Inside the flooded nose of an underwater vehicle, a water probe has to stand upright on something fixed to the pressure hull's front face. Twelve are needed a year.

Use the front face and the hull axis as datums. The probe is 32 mm in diameter and weighs 160 g. Its foot must sit 75 mm above the axis and 59 mm ahead of the face. Below the foot is an M16 stem, 15 mm long, with a nut 24 mm across flats and 8 mm high.

The face offers two M5 threads, 46 mm above the axis and 10 mm each side of the centreline. Fittings leave 30 mm free each side, and an anode begins 23 mm above the axis.

At 5 knots the exposed top of the probe takes about 7 N of drag, 65 mm above its foot. The bracket is always wet with sea water when in use.

A foot ahead of a flat face calls for an angle. I laser-cut it from 5 mm aluminium 5052, which bends well and resists sea water, and fold it once at a 7.5 mm inside radius. No tooling is needed.

The shelf is 79 mm long and 40 mm wide. Its 16.5 mm hole is 59 mm from the face, and 20 mm of plate beyond the hole centre supports the nut all round. The stem leaves 10 mm below the shelf for the 8 mm nut.

The other leg hangs 42 mm down the face and ends 33 mm above the axis, clear of the anode. Its two 5.5 mm holes are 29 mm below the shelf top, well away from the bend.

At the screws the drag moment is 7 × 94 = 658 N·mm. On the 29 × 5 mm left beside the two holes that is under 6 MPa, so stress does not set the thickness.

The part in FreeCAD (millimetres):

```python
"""Probe bracket, drawn upside down: x = 0 lies on the hull's front face and x points forward;
z = 0 is the top of the shelf, 75 mm above the hull axis, and z points down."""

import math
import FreeCAD as App
import Part
from FreeCAD import Vector

CLEAR = {3: 3.4, 4: 4.5, 5: 5.5, 8: 9, 16: 16.5}
CAP_FACE = 171
PROBE_AT = 112
PROBE_FOOT = 75
SHELF_W, SHELF_T, SHELF_DROP, SHELF_L = 40, 5, 42, CAP_FACE - PROBE_AT + 20
SHELF_SCREWS = [(-10, 46), (10, 46)]


def angle_strip(leg_x, leg_z, width, t, r):
    """A strip bent at an inner radius r: its outer faces are z = 0 and x = 0."""
    def at(x, z):
        return Vector(x, -width / 2, z)

    c = r + t  # both bends are centred on (c, c)
    inner = c - r * math.sqrt(0.5)
    outer = c - c * math.sqrt(0.5)
    shelf = Part.makePolygon([at(c, 0), at(leg_x, 0), at(leg_x, t), at(c, t)])
    inner_bend = Part.Arc(at(c, t), at(inner, inner), at(t, c)).toShape()
    foot = Part.makePolygon([at(t, c), at(t, leg_z), at(0, leg_z), at(0, c)])
    outer_bend = Part.Arc(at(0, c), at(outer, outer), at(c, 0)).toShape()
    section = Part.Wire(shelf.Edges + [inner_bend] + foot.Edges + [outer_bend])
    return Part.Face(section).extrude(Vector(0, width, 0))


# a hole: distance from the heel, y, diameter
holes_x = [(CAP_FACE - PROBE_AT, 0, CLEAR[16])]
holes_z = [(PROBE_FOOT - h, x, CLEAR[5]) for x, h in SHELF_SCREWS]

part = angle_strip(SHELF_L, SHELF_DROP, SHELF_W, SHELF_T, 1.5 * SHELF_T)
for x, y, d in holes_x:
    part = part.cut(Part.makeCylinder(d / 2, SHELF_T + 2, Vector(x, y, -1)))
for z, y, d in holes_z:
    part = part.cut(Part.makeCylinder(d / 2, SHELF_T + 2, Vector(-1, y, z), Vector(1, 0, 0)))

result = part
Part.show(result)
```
